Each blade of a folding propeller swings on one pin, held in a two-part plastic hub. Going up from the hub's underside, the pin passes a lower lobe 2.2 thick, a gap of 4.3 that must stay open, with the blade's eye in it (4 thick, bore 4.2), and an upper lobe 2.4 thick; the lobes' holes are made to suit the pin. Below the hub, the motor's round seat, centred 9.5 mm from the pin's axis, widens from 12 across at the hub to 13 at 1.2 mm down, where the bell begins. The pin also ties the two lobes together for good. The blade pulls sideways with up to 440 N. There are twelve per aircraft, so 6,000 a year.

A shoulder rivet does three jobs in one piece: hinge, spacer and tie. The shank is 4 mm, which leaves 0.2 in the eye, and its shoulder stands at 2.2 + 4.3 = 6.5. The upper lobe rests on the shoulder, so setting the rivet can't close the gap.

The 3.2 tail goes through the upper lobe. Its end is bored 2.2 wide and 1.8 deep, so it flares to 4.4 with little force on the plastic. The bore stops 0.6 above the shoulder, so the shear plane is solid: 220 N over 8 mm² is 27 MPa. The head is 5.8 across and 0.8 high, which clears both the seat and the bell by about 0.4.

At 6,000 a year, cold heading in C10C pays, and that soft steel flares without cracking. Zinc keeps off rust.

The part in CadQuery (millimetres):

```python
"""Hinge pin. As set: the hollow tail is flared into the upper hub's countersink, and holds that half on the shoulder."""

import cadquery as cq

HUB_LOWER_T, EYE_T, EYE_PLAY, HUB_UPPER_T = 2.2, 4, 0.3, 2.7
HUB_GAP = EYE_T + EYE_PLAY
HUB_H = HUB_LOWER_T + HUB_GAP + HUB_UPPER_T
HUB_DISH = 0.3
PIN_D, PIN_HEAD_D, PIN_HEAD_H, PIN_TAIL_D, PIN_FLARE_D, PIN_BORE, PIN_BORED = 4, 5.8, 0.8, 3.2, 4.4, 2.2, 1.8
PIN_SHOULDER, PIN_L = HUB_LOWER_T + HUB_GAP, HUB_H - HUB_DISH


def turned(profile):
    """A solid turned about Z from (radius, z) points in the XZ plane."""
    return cq.Workplane("XZ").polyline(profile).close().revolve(360, (0, 0), (0, 1))


def pin_profile():
    """From the middle of the head round to the tail's foot; z = 0 under the lower hub."""
    return [(0, -PIN_HEAD_H), (PIN_HEAD_D / 2 - 0.3, -PIN_HEAD_H), (PIN_HEAD_D / 2, 0.3 - PIN_HEAD_H), (PIN_HEAD_D / 2, 0), (PIN_D / 2, 0), (PIN_D / 2, PIN_SHOULDER), (PIN_TAIL_D / 2, PIN_SHOULDER)]


flare = (PIN_FLARE_D - PIN_TAIL_D) / 2
tail = [(PIN_TAIL_D / 2, PIN_L - flare), (PIN_FLARE_D / 2, PIN_L), (PIN_BORE / 2 + flare * 0.7, PIN_L), (PIN_BORE / 2, PIN_L - flare * 0.7), (PIN_BORE / 2, PIN_L - PIN_BORED), (0, PIN_L - PIN_BORED)]
pin = turned(pin_profile() + tail)

result = pin
```
